The surge protection of a rack power strip sits on a circuit board behind its own front module, with a lamp showing through. Design that module.

Positions are from its centre, seen from the front; depths are from its front face.
- Board: 40 wide × 36 high × 1.6. Its front face lies 11 deep, set by the lamp and its spacer. Two 3.2 holes: 16 right and 13.5 up, 16 left and 13.5 down. Screws are 2.9 × 9.5 thread-forming.
- Lamp: 5 mm round, 12.5 above centre, passing through the front.
- Body: 41.1 high inside; rails top and bottom from 19.7 to 25.3 deep, tips 15.0 from centre. The module enters from the side.
- Length left by the neighbours: 45.7.
- The board carries mains, so flame class V-0 applies.
- Quantity: 30,000 a year.

Everything here hangs on one face, so a single PC-ABS V0 moulding can hold the board, show the lamp and ride on the rails.

The face is 2 mm thick and 45 × 40.7. Four 1.6 mm legs at its ends stand 41.8 apart inside, which passes the 40 mm board with 0.9 on each side. They reach 29 deep and are notched from 19.5 to 25.5, giving the rails 0.2 of play per face.

Two bosses 6 mm across rise 9 mm from the face and put the board at 11 deep. The screws go 7.9 mm into them past the board. Their 2.4 pilots suit a 2.9 screw in this plastic, and 0.5 radii at the roots spread the load into the face. The bosses sit at opposite corners, where the board's holes are.

The lamp's hole is 5.2, so it passes with 0.1 all round. A 41.5 × 36 field is sunk 0.4 into the front.

CAD program (CadQuery, mm):

```python
"""Surge shell. Origin at the centre of the front face; seen from the front, x runs right, y down and z inward."""

import math
import cadquery as cq

HEIGHT = 43.5
SIDE_WALL = 1.2
PORT_Y = 22.5
PORT_Z = 17.8
RAIL = 5.6
SHELL_W = 45
MODULE_H, SEAM = HEIGHT - 2 * SIDE_WALL - 0.4, 0.3
SHELL_FIELD = (41.5, 36)
FIELD_DEEP = 0.4
FACE = 2
DRAFT = 0.5
PLAY = 0.2
ROOT_R = 0.5
LEG_T, LEG_W, LEG_END = 1.6, 10, 29
BOSS_D = 6
BOSS_HOLE = 2.4
RAIL_FRONT, RAIL_BACK = PORT_Y - RAIL / 2 - PLAY, PORT_Y + RAIL / 2 + PLAY
RAIL_TIP = PORT_Z - RAIL / 2 - PLAY
LED_UP = 12.5
LED_D = 5
BOARD_AT = 11
BOARD_SCREWS = [(16, -13.5), (-16, 13.5)]
UP = (True, True, False)


def level(z):
    return cq.Workplane("XY", origin=(0, 0, z))


def slope(height, angle=DRAFT):
    return height * math.tan(math.radians(angle))


def face_plate(width):
    return level(0).box(width, MODULE_H, FACE, centered=UP).faces("<Z").edges().chamfer(SEAM)


def module(width, field):
    """A face on legs that are notched for the housing's rails."""
    legs = (
        level(FACE)
        .rarray(width - LEG_T, MODULE_H - LEG_W, 2, 2)
        .rect(LEG_T, LEG_W)
        .extrude(LEG_END - FACE, taper=DRAFT)
    )
    roots = cq.selectors.BoxSelector(
        (SEAM - width / 2, -RAIL_TIP - 2, FACE - 0.01),
        (width / 2 - SEAM, RAIL_TIP + 2, FACE + 0.01),
    )
    notches = (
        level(RAIL_FRONT)
        .pushPoints([(0, -RAIL_TIP - LEG_W / 2), (0, RAIL_TIP + LEG_W / 2)])
        .rect(width, LEG_W)
        .extrude(RAIL_BACK - RAIL_FRONT)
    )
    return (
        face_plate(width)
        .union(legs)
        .edges(roots)
        .fillet(ROOT_R)
        .cut(notches)
        .cut(level(0).box(*field, FIELD_DEEP, centered=UP))
    )


def boss(height, hole=BOSS_HOLE):
    return (
        cq.Workplane("XZ")
        .polyline([
            (hole / 2 - slope(height), 0),
            (BOSS_D / 2, 0),
            (BOSS_D / 2 - slope(height), height),
            (hole / 2, height),
        ])
        .close()
        .revolve(360, (0, 0, 0), (0, 1, 0))
    )


def is_boss_root(edge):
    return math.isclose(edge.radius(), BOSS_D / 2, abs_tol=0.01)


shell = module(SHELL_W, SHELL_FIELD)
shell = shell.cut(level(0).center(0, -LED_UP).circle(LED_D / 2 + 0.1).extrude(FACE))
for x, y in BOARD_SCREWS:
    shell = shell.union(boss(BOARD_AT - FACE).translate((x, y, FACE)))
shell = shell.edges("%CIRCLE").filter(is_boss_root).fillet(ROOT_R)

result = shell
```
